- Weather cover over the winch and electronics of a small unmanned boat; two a year.
- Datum: the deck surface, at the middle of the aft edge of an opening 524 mm long and 296 mm wide. The deck rises forward at 5.5 degrees.
- To be covered, as distance forward and height above the deck: a sheave, 156 and 238; a winch wheel, 332 and 190; an electronics box, 581 to 741 and 70 high, ±60 wide; controllers near 610, 25 high, reaching 160 to each side.
- The hulls' sides stand 185 mm from the centreline.
- A plumb mast, 35 mm in diameter, rises from the deck at 482. An aerial lead must enter 50 mm ahead of it.
- On the deck, under the cover's foot: a foam gasket, 3.6 mm thick when squeezed.
- Also on the deck: four cleats that lean in by 12.5 degrees, each with an M4 thread that faces outward, 23 above the deck. Two threads are 23 aft of the datum and 100 to each side, and two are 801 forward of it and 80 to each side.
- Spray, rain and sun.
- With the mast out, the cover lifts off for service.

What lies underneath is tall at the stern and low ahead, so the roof follows it: about 274 mm high aft, falling to a round nose. The cover is 859 mm long and 356 mm wide, which leaves 7 mm to each hull.

I vacuum-form it from ABS with a 3 mm wall. One simple tool serves two a year, and a single shell has no seams to leak. Sun makes bare ABS brittle, so the outside is painted.

Forming needs draft. The sides lean in by 3 degrees aft and 12.5 degrees at the nose, and the flat aft face leans forward by 12.5 degrees. The cambered roof sheds water and is stiffer than a flat one.

The mast passes a 41 mm hole, with room for a rubber boot. A 10 mm hole takes a sealed aerial socket, so the lead unplugs at the roof. Four screw holes near the foot hold the cover down from outside, and two holes in the aft face take eye bolts.

CAD program (FreeCAD, mm):

```python
"""Deckhouse. x runs forward along the deck, with the brief's datum at x = 314, and y points to port.
z = 0 is the foot, which the gasket holds 3.6 above the deck. The boat's x starts at the same place but runs level."""

import math
import FreeCAD as App
import Part
from FreeCAD import Vector


def tan(angle):
    return math.tan(math.radians(angle))


def cos(angle):
    return math.cos(math.radians(angle))


def pos(x, y=0, z=0):
    return App.Placement(Vector(x, y, z), App.Rotation())


def rot(axis, angle):
    return App.Placement(Vector(), App.Rotation(axis, angle))


def facing(at, out):
    """A place whose z axis points out of the work."""
    return App.Placement(Vector(*at), App.Rotation(UP, out))


AFT = Vector(-1, 0, 0)
PORT = Vector(0, 1, 0)
UP = Vector(0, 0, 1)
SIDES = (-1, 1)  # starboard, port
CLEAR = {2: 2.4, 3: 3.4, 4: 4.5, 5: 5.5, 6: 6.6, 8: 9}  # clearance holes
DECK_Z = 364
DECK_RISE = 5.5
DECK = pos(0, 0, DECK_Z) * rot(PORT, -DECK_RISE)
HOUSE_LINES = [(280, 178, 3, 264, 12, 20), (400, 178, 3, 256, 14, 26), (480, 178, 4, 222, 20, 42), (570, 178, 5, 186, 27, 58),
               (700, 178, 7, 155, 38, 76), (850, 178, 11, 114, 46, 88), (940, 178, 12.5, 96, 48, 90), (965, 178, 12.5, 96, 48, 90)]
HOUSE_WALL, HOUSE_AFT, HOUSE_RAKE, HOUSE_EDGE = 3, 284, 12.5, 12
GASKET_SEAT = 3.6
HOUSE = DECK * pos(0, 0, GASKET_SEAT)
CLEAT_SCREW_Z = 24
CLEAT_INSET = HOUSE_WALL / cos(HOUSE_RAKE) - GASKET_SEAT * tan(HOUSE_RAKE)
CLEATS = [pos(HOUSE_AFT + CLEAT_INSET, side * 100) for side in SIDES] + [
    pos(HOUSE_LINES[-1][0]) * rot(UP, 180 + side * 28) * pos(CLEAT_INSET + 0.35 - HOUSE_LINES[-1][1]) for side in SIDES]
CLEAT_SCREW = rot(PORT, HOUSE_RAKE) * facing((0, 0, CLEAT_SCREW_Z), AFT)
HOUSE_EYES = [pos(HOUSE_AFT) * rot(PORT, HOUSE_RAKE) * facing((0, side * 138, 246), AFT) for side in SIDES]
MAST_X = 792
MAST_HOLE_D, MAST_LEAD_X = 41, 842


def pierce(shape, d, reach, *places):
    """Holes that go as far to both sides of their places."""
    for place in places:
        hole = Part.makeCylinder(d / 2, 2 * reach, Vector(0, 0, -reach))
        shape = shape.cut(hole.transformed(place.toMatrix()))
    return shape


def spaced(first, last, count):
    return [first + (last - first) * k / count for k in range(count + 1)]


def faired(rows, x):
    """The row at x, on fair curves through the given rows."""
    rates = [[(v - u) / (b[0] - a[0]) for u, v in zip(a, b)] for a, b in zip(rows, rows[1:])]
    slopes = [rates[0], *([2 * p * q / (p + q) if p * q > 0 else 0 for p, q in zip(a, b)] for a, b in zip(rates, rates[1:])), rates[-1]]
    k = min(max(sum(row[0] <= x for row in rows) - 1, 0), len(rows) - 2)
    h = rows[k + 1][0] - rows[k][0]
    t = (x - rows[k][0]) / h
    return [(1 + 2 * t) * (1 - t) ** 2 * a + t * (1 - t) ** 2 * h * p + t * t * (3 - 2 * t) * b + t * t * (t - 1) * h * q
            for a, b, p, q in zip(rows[k], rows[k + 1], slopes[k], slopes[k + 1])]


def lean(rows, x, *columns):
    """How much thicker a wall looks in a cross section where these sizes change along x."""
    return math.hypot(1, sum(faired(rows, x + 0.5)[k] - faired(rows, x - 0.5)[k] for k in columns))


def arch(x, foot_half, foot, draft, eave, camber, radius, side, roof, wall, past=10):
    """Drafted sides, round eaves and a cambered top, less the wall."""
    y = lambda z: foot_half - (z - foot) * tan(draft) - side
    polar = lambda r, angle: Vector(0, r * cos(angle), r * math.sin(math.radians(angle)))
    crown = (y(eave) + side) ** 2 / (2 * camber) + camber / 2 - wall
    top = eave + camber - roof
    centre = top - crown
    r = radius - wall
    # the eave's round touches the side at the draft angle and the top at this one
    end = draft + math.degrees(math.acos((y(centre) * cos(draft) - r) / (crown - r)))
    hub = Vector(x, 0, centre) + polar(crown - r, end)
    port = [Vector(x, y(foot - past), foot - past)] + [hub + polar(r, angle) for angle in (draft, (draft + end) / 2, end)]
    starboard = [Vector(p.x, -p.y, p.z) for p in port]
    curves = [
        Part.LineSegment(starboard[0], port[0]),
        Part.LineSegment(port[0], port[1]),
        Part.Arc(port[1], port[2], port[3]),
        Part.Arc(port[3], Vector(x, 0, top), starboard[3]),
        Part.Arc(starboard[3], starboard[2], starboard[1]),
        Part.LineSegment(starboard[1], starboard[0]),
    ]
    return Part.Wire([curve.toShape() for curve in curves])


def house_body(wall):
    def section(x):
        width, draft, *top = faired(HOUSE_LINES, x)[1:]
        return arch(x, width, 0, draft, *top, wall / cos(draft), wall * lean(HOUSE_LINES, x, 3, 4), wall)

    x0, x1 = HOUSE_LINES[0][0], HOUSE_LINES[-1][0]
    body = Part.makeLoft([section(x) for x in spaced(x0, x1, 18)], True, False, False, 8)
    half = Part.Face(section(x1)).common(Part.makeBox(2, 400, 400, Vector(x1 - 1, -400, -50))).Faces[0]
    body = body.fuse(half.revolve(Vector(x1, 0, 0), UP, 180))

    # keep what lies ahead of the raked aft plane and above the foot
    foot, high, ahead = (-8 if wall else 0), 400, 1200
    aft_x = lambda z: HOUSE_AFT + wall / cos(HOUSE_RAKE) + z * tan(HOUSE_RAKE)
    outline = [(aft_x(foot), foot), (ahead, foot), (ahead, high), (aft_x(high), high), (aft_x(foot), foot)]
    keep = Part.Face(Part.makePolygon([Vector(x, -250, z) for x, z in outline])).extrude(Vector(0, 500, 0))
    body = body.common(keep).Solids[0]

    planes = [face for face in body.Faces if isinstance(face.Surface, Part.Plane)]
    aft = min(planes, key=lambda face: face.CenterOfMass.x)
    return body.makeFillet(HOUSE_EDGE - wall, [edge for edge in aft.Edges if edge.CenterOfMass.z > 1])


def on_roof(x):
    """The ridge of the deckhouse at the boat's x."""
    along = x
    for _ in range(6):
        at = HOUSE.multVec(Vector(along, 0, sum(faired(HOUSE_LINES, along)[3:5])))
        along += x - at.x
    return pos(x, 0, at.z)


def house_screws():
    """In the deck's frame."""
    return [cleat * CLEAT_SCREW * pos(0, 0, HOUSE_WALL + 0.35 * (k > 1)) for k, cleat in enumerate(CLEATS)]


house = house_body(0).cut(house_body(HOUSE_WALL))
house = pierce(house, MAST_HOLE_D, 15, HOUSE.inverse() * on_roof(MAST_X))
house = pierce(house, 10, 15, HOUSE.inverse() * on_roof(MAST_LEAD_X))
house = pierce(house, CLEAR[4], 8, *[pos(0, 0, -GASKET_SEAT) * at for at in house_screws()])
house = pierce(house, CLEAR[5], 8, *HOUSE_EYES)

result = house
Part.show(result)
```
